Welding current of 250 A has to pass from a fixed copper bar to a sliding contact block above it, which springs push upward with 64 N when new and 25 N when it has worn by 4 mm. Take the bar's top face and the axis of a 4 mm guide pin as datum: the bar is 18 mm wide, the block is 18 by 44 mm with its underside 16 mm up, and M4 screws at 12 mm to either side of the pin clamp this part to each of them. The springs and their 44 mm long plates stand in between, the block rises up to 4 mm as it wears, and 600 machines a year need one each.

The part must conduct like a bar and yield like a spring that hardly pushes back. Soft copper strip, 18 mm wide, is bent into a flat loop round the springs, which gives the current two limbs. It lies in three layers of 0.1 mm, one inside the other. A single layer of 0.3 mm would conduct as well, but push back too hard once the block is worn.

The loop is 16 mm high and 72 mm long. Its round ends lie outside the 44 mm plates, so they are free to roll as the block rises. Each limb has about 37 mm of free strip, or 0.12 mΩ; the two together lose 250² × 0.00006 = 4 W. Thicker strip would run cooler but take more of the springs' force.

The single layer would fail at full wear. Bending it open takes up to 23 N, and the springs then have only 25 N left, so as little as 2 N might stay on the contact; a bronze-graphite block wants about 20 kPa, or 16 N on 18 by 44 mm. The three layers have the same copper section and the same loss, but bend with a third of the force, 8 N at most, and leave 17 N.

Each layer's ends meet on the bar's side with a 0.5 mm gap, between the guide pin and one screw, so both ends are clamped. Three 4.5 mm holes go through top and bottom for the pin and the screws.

The layers are bent one over the other, then press-welded into one piece against an anvil inside the loop. The welds end with the 44 mm plates, where the strip is clamped anyway, so all 37 mm of each limb's free strip still bends as three loose layers. There the model parts them by slits of 0.01 mm, though in the copper they simply touch.

The model, in CadQuery:

```python
"""Contact loop. Soft copper, in three layers that are press-welded where they are clamped. It holds the rising block back with 8 N at most, against the springs' 64 N when new and 25 N after 4 mm of wear. At 250 A it loses 4 W."""

import cadquery as cq

CLEARANCE = {3: 3.4, 4: 4.5, 5: 5.5, 6: 6.6, 8: 9}
CONTACT_W = 18
LOOP_T = 0.3  # all layers together
LAYERS = 3
LAYER_SLIT = 0.01  # only parts the loose layers in the model; in the copper they touch
SPRING_PLATE_L = 44
LOOP_L = 72
LOOP_H = 16
LOOP_SEAM = 6
SEAM_GAP = 0.5
SPRING_Y = 12
GUIDE_HOLE = 4.5


def strip(depth, t, width):
    """A closed loop of strip of thickness t, its centre line at a depth below the loop's outside."""
    length, height = LOOP_L - 2 * depth, LOOP_H - 2 * depth
    return (
        cq.Workplane("YZ", origin=(0, 0, LOOP_H / 2))
        .slot2D(length + t, height + t)
        .slot2D(length - t, height - t)
        .extrude(width / 2, both=True)
    )


SPRINGS = [(0, j * SPRING_Y) for j in (-1, 1)]


def contact_holes(screw_d=CLEARANCE[4]):
    return (
        cq.Workplane("XY")
        .circle(GUIDE_HOLE / 2)
        .extrude(LOOP_H)
        .pushPoints(SPRINGS)
        .circle(screw_d / 2)
        .extrude(LOOP_H)
    )


seam = (
    cq.Workplane("XY")
    .box(2 * CONTACT_W, SEAM_GAP, LOOP_H)
    .translate((0, -LOOP_SEAM - SEAM_GAP / 2, 0))
)
loop = strip(LOOP_T / 2, LOOP_T, CONTACT_W).cut(seam)

plates = cq.Workplane("XY").box(3 * CONTACT_W, SPRING_PLATE_L, 3 * LOOP_H)
for k in range(1, LAYERS):  # beyond the plates the layers are loose, so that each bends by itself
    depth = k * LOOP_T / LAYERS
    loop = loop.cut(strip(depth, LAYER_SLIT, 2 * CONTACT_W).cut(plates))

result = loop.cut(contact_holes())
```
